This sliding tray holds two SLAS plates, 127.76 x 85.48 mm, under a 96-tip head. Nest centres are 115 mm apart; tip ends must stay within 1 mm of the wells. Datum: front nest centre, y rearward.

Underneath:
- Two rails, 14 wide and 234 long, at x ±26.5, with M3 screw holes every 30 mm from y −50 to 160.
- Two stop blocks, 28 x 14, at y −51.5 and 169.5; M3 screws 18 apart at y −53.5 and 171.5. They sit at x 56.5 on right-hand trays, −56.5 on left-hand ones. One design must serve both.

On top: height posts with 7 mm M8 studs at x −60, y 51.5 and 166.5. In front: a pull knob on an M4 stud at x 0.

Fixed plates stand at x ±73.5. Loading tips presses 770 N onto a rack in the rear nest, with rail blocks below at y 72 and 155. Spills and 70% ethanol are routine. 600 a year.

Two nests cut from one zero keep their 115 mm pitch, so the tray is milled from a single 8 mm 6061 plate and anodised against spills and ethanol.

Each nest is 128.4 x 86.2 mm. The labware can shift 0.32 and 0.36 mm from centre, 0.48 mm diagonally, about half the allowance. Corners are relieved for the cutter's radius, and a 0.5 mm chamfer leads the plate in.

Nests are 2.5 mm deep and leave a closed 5.5 mm floor. If the rack's end walls took all 770 N, each half would act 35 mm outside a rail: 385 N x 35 mm / (86 x 5.5²/6 mm³) = 31 MPa.

The M3 drillings are 5.8 mm deep and would pierce that floor, so the rails are screwed only at y −50, 70 and 160, outside the nests. Stop-block threads are repeated on both sides, which makes one tray fit left or right.

At 142 mm wide, it clears the plates beside it by 2.5 mm. The 235 mm length covers the rails.

CAD program (build123d, mm):

```python
"""Tray."""

from build123d import *

NEST = (128.4, 86.2)
NEST_DEPTH = 2.5
TRAY_W = 142
TRAY_L = 235
TRAY_T = 8
TRAY_EDGE = 1
TRAY_Y = 59
NEST_PITCH = 115
TRAY_FRONT = TRAY_Y - TRAY_L / 2
RAIL_X = 26.5
RAIL_HOLES = (-50, 70, 160)  # blind, outside the nests
DOG_X = 56.5
DOG = (28, 14, 7.5)
DOG_HOLES = [(-9, -2), (9, -2)]
DOG_YS = (TRAY_FRONT + DOG[1] / 2, TRAY_FRONT + TRAY_L - DOG[1] / 2)
POST_X = -60
POST_Y = 51.5
POST_HOLES = [(POST_X, POST_Y), (POST_X, POST_Y + NEST_PITCH)]
PITCH = {3: 0.5, 4: 0.7, 5: 0.8, 6: 1, 7: 0.5, 8: 1.25, 12: 1.5}
UP = [0, 0, 1]
DOWN = [0, 0, -1]
FRONT = [0, -1, 0]
HANGING = (Align.CENTER, Align.CENTER, Align.MAX)
SIDES = (-1, 1)


def on(way, level, points):
    """Places on the face that looks along `way`; the points give the other two coordinates."""
    k = [abs(c) for c in way].index(1)
    return [Plane((*p[:k], level, *p[k:]), z_dir=way).location for p in points]


def drill(places, *steps):
    with Locations(*places):
        for d, depth in steps:
            Cylinder(d / 2, depth, align=HANGING, mode=Mode.SUBTRACT)


def tap(places, d, depth):
    drill(places, (d, depth), (round(d - PITCH[d], 1), depth + 2 * PITCH[d]))


floor = TRAY_T - NEST_DEPTH
with BuildPart() as part:
    with BuildSketch(), Locations((0, TRAY_Y)):
        RectangleRounded(TRAY_W, TRAY_L, 7)
    extrude(amount=TRAY_T)
    chamfer(part.edges().group_by(Axis.Z)[-1], TRAY_EDGE)
    with BuildSketch(Plane.XY.offset(floor)), Locations((0, 0), (0, NEST_PITCH)):  # SBS nests
        Rectangle(*NEST)
        with GridLocations(NEST[0] - 3, NEST[1] - 3, 2, 2):
            Circle(2.5)
    extrude(amount=NEST_DEPTH, mode=Mode.SUBTRACT)
    chamfer([e for wire in part.faces().sort_by(Axis.Z)[-1].inner_wires() for e in wire.edges()], 0.5)
    tap(on(DOWN, 0, [(s * RAIL_X, y) for s in SIDES for y in RAIL_HOLES]), 3, 4.8)
    tap(on(DOWN, 0, [(s * DOG_X + u, y - t * v) for s in SIDES for t, y in zip(SIDES, DOG_YS) for u, v in DOG_HOLES]), 3, 4.8)
    drill(on(UP, TRAY_T, POST_HOLES), (8, TRAY_T))
    tap(on(FRONT, TRAY_FRONT, [(0, TRAY_T / 2)]), 4, 9.5)

result = part.part
```
